The vertical ram of a laser cutting machine runs on two guide rails and is driven through a gear rack, all fixed to the rear of this part. From the ram's foot and middle, a foot plate fills the first 20 mm and stands 75.5 mm out behind this part's rear face, and a cap sits at 1,320 mm with M8 screws at y = -100, -30 and 85; the guides lie at y = ±66 with M6 screws every 60 mm from 40 to 1,300 mm, the rack's M6 screws lie at y = 103 every 100 mm from 170 to 1,270 mm, and a 160 × 180 mm box section joins the front. Cover sheets take M5 screws in both side edges at 52, 292 and 532 mm and in the near edge at 640, 960 and 1,280 mm, an M6 earth lug sits at 760 mm, a hood opening allows 128 mm either way, the rack takes up to 9.4 kN, and 30 are needed a year.

Guides and rack need one flat face, and the ram is a weldment. So the plate is laser cut from 20 mm S235, welded to box and foot, and then ground to 19.5. The foot stands 75.5 out behind that face, so beside it the wheel, its edge dressed sharp, is fed across the plate; a lengthwise stroke would stop short and leave the guides' lower ends on unground steel. The rows of threads are drilled and tapped after that, in line.

It is 224 wide: the rack's screws at y = 103 keep 9 to the edge, and the hood opening still has 16 each side. It runs 1,300 long, from foot plate to cap.

The thickness serves the threads. Guide and rack screws get M6 threads right through, and the M8 threads in the top edge keep at least 5.5 of metal on each side. The cover screws get blind M5 threads in the side edges, so no brackets are needed. At the drive's peak, twelve rack screws share 9.4 kN, about 0.8 kN each, which their clamping friction holds.

The part in CadQuery (millimetres):

```python
"""Ram back."""

import math
import cadquery as cq

PITCH = {3: 0.5, 4: 0.7, 5: 0.8, 6: 1, 8: 1.25, 10: 1.5, 12: 1.75, 16: 2, 20: 2.5}


def pair(size, middle=0):
    return [middle - size, middle + size]


def row(pitch, count, middle=0):
    return [middle + pitch * (k - (count - 1) / 2) for k in range(count)]


TEETH_2 = dict(hole=8)
PLATE_T = 20  # this plate before grinding, and the foot plate
GRIND = 0.5
GROUND_T = PLATE_T - GRIND
GUIDE_PITCH = 60
RACK_PITCH = 100
Z_GUIDE_Y = 66
Z_RACK_Y = 95
RAM_H = 1320
RAM_BACK_W = 224
RAM_BOX = (160, 180)
RAM_BACK_X = -RAM_BOX[0] / 2 - GROUND_T
Z_GUIDE_L, Z_RACK_L = 1300, 1200
RAM_COVER_Z = 292
Z_GUIDES = [
    (y, z)
    for y in pair(Z_GUIDE_Y)
    for z in row(GUIDE_PITCH, math.ceil(Z_GUIDE_L / GUIDE_PITCH), RAM_H - Z_GUIDE_L / 2)
]
Z_RACK = [
    (Z_RACK_Y + TEETH_2["hole"], z)
    for z in row(RACK_PITCH, Z_RACK_L // RACK_PITCH, RAM_H - Z_RACK_L / 2)
]
RAM_EDGE_X = RAM_BACK_X + PLATE_T / 2
RAM_CAP_SCREWS = [(RAM_EDGE_X, y) for y in [-100, -30, 85]]
CHEEK_SCREWS = [640, 960, 1280]
RAM_COVER_SCREWS = row(240, 3, RAM_COVER_Z)
RAM_EARTH = [(0, 760)]


def blind_taps(seats, d, depth):
    """Thread to depth; the core drill goes three pitches further and ends in its point."""
    core, drilled = (d - PITCH[d]) / 2, depth + 3 * PITCH[d]
    tap = (
        cq.Workplane("XZ")
        .polyline([(0, 0), (d / 2, 0), (d / 2, -depth), (core, -depth), (core, -drilled), (0, -drilled - 0.6 * core)])
        .close()
        .revolve(360, (0, 0), (0, 1))
        .val()
    )
    return seats.eachpoint(lambda at: tap.moved(at), useLocalCoordinates=True)


near_edge = cq.Workplane("XZ", origin=(0, -RAM_BACK_W / 2, 0)).pushPoints(
    [(RAM_EDGE_X, z) for z in CHEEK_SCREWS + RAM_COVER_SCREWS]
)
far_edge = cq.Workplane("ZX", origin=(0, RAM_BACK_W / 2, 0)).pushPoints(
    [(z, RAM_EDGE_X) for z in RAM_COVER_SCREWS]
)
top_edge = cq.Workplane("XY", origin=(0, 0, RAM_H)).pushPoints(RAM_CAP_SCREWS)

plate = (
    cq.Workplane("XY", origin=(RAM_BACK_X, 0, PLATE_T))
    .box(GROUND_T, RAM_BACK_W, RAM_H - PLATE_T, centered=(False, True, False))
    .copyWorkplane(cq.Workplane("YZ", origin=(RAM_BACK_X + GROUND_T, 0, 0)))
    .pushPoints(Z_GUIDES + Z_RACK + RAM_EARTH)
    .hole(6)
    .cut(blind_taps(near_edge, 5, 11))
    .cut(blind_taps(far_edge, 5, 11))
    .cut(blind_taps(top_edge, 8, 18))
)

result = plate
```
